- Slows an air piston near the end of its closing stroke by plugging the outlet in the front cap, so that trapped air must leave past a needle.
- Datum: the piston's front face, at the closed end of the stroke.
- The cap's cushion seal suits a 24 mm plunger; its lip stands 3.6 mm ahead of the datum. The cap's bore is 25 mm.
- A gland closes that bore 16.7 mm ahead of the datum.
- The plunger should be sealed for at least the last 8 mm of travel.
- It sits on a 13.95 mm rod stub, between a 19.9 mm rod shoulder and the piston. The piston's nut clamps it with about 18 kN.
- The lip is polyurethane and is entered on every stroke. 3,000 a year.

Three things settle this ring: the seal's 24 mm, the stub's 13.95 mm, and the space before the gland. It is 15 mm long, which leaves 1.7 mm to the gland. Its tip reaches the lip 11.4 mm before the end of the stroke.

The front tapers from 22 to 24 mm over 3 mm. A square edge would cut the lip; the taper opens it gradually and closes the outlet without a jolt.

The ring also passes the clamping force from the rod's shoulder to the piston. On the narrow shoulder, 18 kN over 135 mm² is about 133 MPa, which 6061-T6 carries, so steel would only add moving mass. A 0.5 mm chamfer in the bore's front end clears the corner at the shoulder, so the faces seat flat. It is turned from bar in one job and tumbled, which takes off burrs that could scratch the seal.

CAD program (CadQuery, mm):

```python
"""Cushion sleeve. Its tapered front end is at z = 0; the piston's front face, the brief's datum, is at z = 15."""

import cadquery as cq

LEAD = 0.5
SPEAR_D = 24
SLEEVE_L = 15
SPEAR_LEAD = 3
SPEAR_TIP_D = 22
STUB_D = 14


def half_section(corners):
    """The (diameter, z) outline of a round piece, ready to revolve about z."""
    return cq.Workplane("XZ").polyline([(d / 2, z) for d, z in corners]).close()


sleeve = half_section(
    [
        (STUB_D + 2 * LEAD, 0),
        (SPEAR_TIP_D, 0),
        (SPEAR_D, SPEAR_LEAD),
        (SPEAR_D, SLEEVE_L),
        (STUB_D, SLEEVE_L),
        (STUB_D, LEAD),
    ]
).revolve(360, (0, 0, 0), (0, 1, 0))

result = sleeve
```
